- Job: the middle of a servo's case. It joins a lower and an upper plastic cover and takes 1.4 W from the motor to the air.
- Datum: centre of the lower end face, X toward the output, Z up; mm.
- The covers' rims are 40.2 × 20.5. They meet the sleeve at z 0 and z 21.95, each with a 0.6 mm cord seal whose centre line is 38.7 × 19.0.
- Motor can: 17 across, centred at x -9.9, from z 0.7 to 19.7. Conductive paste is available at assembly.
- Guides on both plastic neighbours enter between x -6.7 and 15.05, 17.5 wide (the upper also 17.1 across at the motor, and to x 18.45 within y ±5.2).
- Four 2 mm screws pass along Z at ±17.45, ±7.6 and clamp the stack.
- Outdoors, with splashes; the outside shows.
- 100,000 a year.

The section is the same from end to end, so an extrusion in 6063 gives it for little metal and no milling inside. Each piece is sawn, faced to 21.95 mm so that both seals meet flat ends, and anodised.

At the motor the bore is a round saddle of 17.4 mm. That leaves 0.2 mm round the can, enough for the extrusion's spread and thin enough for paste to carry heat over roughly 600 mm². At the output end the bore is square, with walls of 1.25 mm that give the seals a face to sit on, and 0.15 mm a side for the guides.

Each corner has a solid land round its screw, so that the clamping force goes straight through metal and not through the thin walls. The 2.4 mm screw ports open into the bore through 1.4 mm slits, which spares the die four closed holes. Outside, the sleeve is 40 × 20.3, just inside the covers' rims.

The part in build123d (millimetres):

```python
"""Sleeve."""

from build123d import *

Z_JOINT = 5.7
Z_TAB = 27.65
SCREW_X, SCREW_Y = 17.45, 7.6
CORNERS = [(sx * SCREW_X, sy * SCREW_Y) for sx in (1, -1) for sy in (1, -1)]
SLEEVE_L, SLEEVE_W, SLEEVE_R, SLEEVE_WALL = 40, 20.3, 1.6, 1.25
SLEEVE_H = Z_TAB - Z_JOINT
BORE_L, BORE_W, BORE_R = SLEEVE_L - 2 * SLEEVE_WALL, SLEEVE_W - 2 * SLEEVE_WALL, 0.25
SADDLE_D, SADDLE_END, LAND_R, PORT_D, PORT_SLIT = 17.4, -7, 2.1, 2.4, 1.4
X_OUT = 10.15
OUT_TO_MID = 11.5
MID_TO_MOTOR = 8.55
X_MID = X_OUT - OUT_TO_MID
X_MOTOR = X_MID - MID_TO_MOTOR


def level(z):
    return Plane.XY.offset(z)


def corner_squares(z, reach, radius):
    """Four squares that take in the corners, from `reach` inside each case screw outward."""
    side = 10
    with BuildSketch(level(z)) as squares:
        with GridLocations(2 * (SCREW_X - reach) + side, 2 * (SCREW_Y - reach) + side, 2, 2):
            RectangleRounded(side, side, radius)
    return squares.sketch


def is_corner(sketch, vertex):
    """Whether the two edges that end there meet at an angle."""
    first, second = [edge % t for edge in sketch.edges() for t in (0, 1) if (edge @ t - Vector(vertex)).length < 1e-5]
    return first.cross(second).length > 0.01


def sleeve_room(z, across=0, along=0):
    """Round at the motor, square with a land in each corner at the output; smaller by the play for what enters it."""
    with BuildSketch(level(z)) as room:
        with Locations((SADDLE_END + along, 0)):
            Rectangle(BORE_L / 2 - SADDLE_END - 2 * along, BORE_W - 2 * across, align=(Align.MIN, Align.CENTER))
        add(corner_squares(0, LAND_R + along, LAND_R + along), mode=Mode.SUBTRACT)
        with Locations((X_MOTOR, 0)):
            Circle(SADDLE_D / 2 - across)
    return room.sketch


with BuildSketch() as bore:
    add(sleeve_room(0))
    for x, y in CORNERS:  # an open port for each case screw
        with Locations(Pos(x, y) * Rot(0, 0, 45 if x * y > 0 else -45)):
            Circle(PORT_D / 2)
            Rectangle(PORT_D, PORT_SLIT, align=(Align.MAX if x > 0 else Align.MIN, Align.CENTER))
    fillet(bore.vertices().filter_by(lambda v: is_corner(bore.sketch, v)), BORE_R)
with BuildPart() as sleeve:
    with BuildSketch():
        RectangleRounded(SLEEVE_L, SLEEVE_W, SLEEVE_R)
        add(bore.sketch, mode=Mode.SUBTRACT)
    extrude(amount=SLEEVE_H)

result = sleeve.part
```
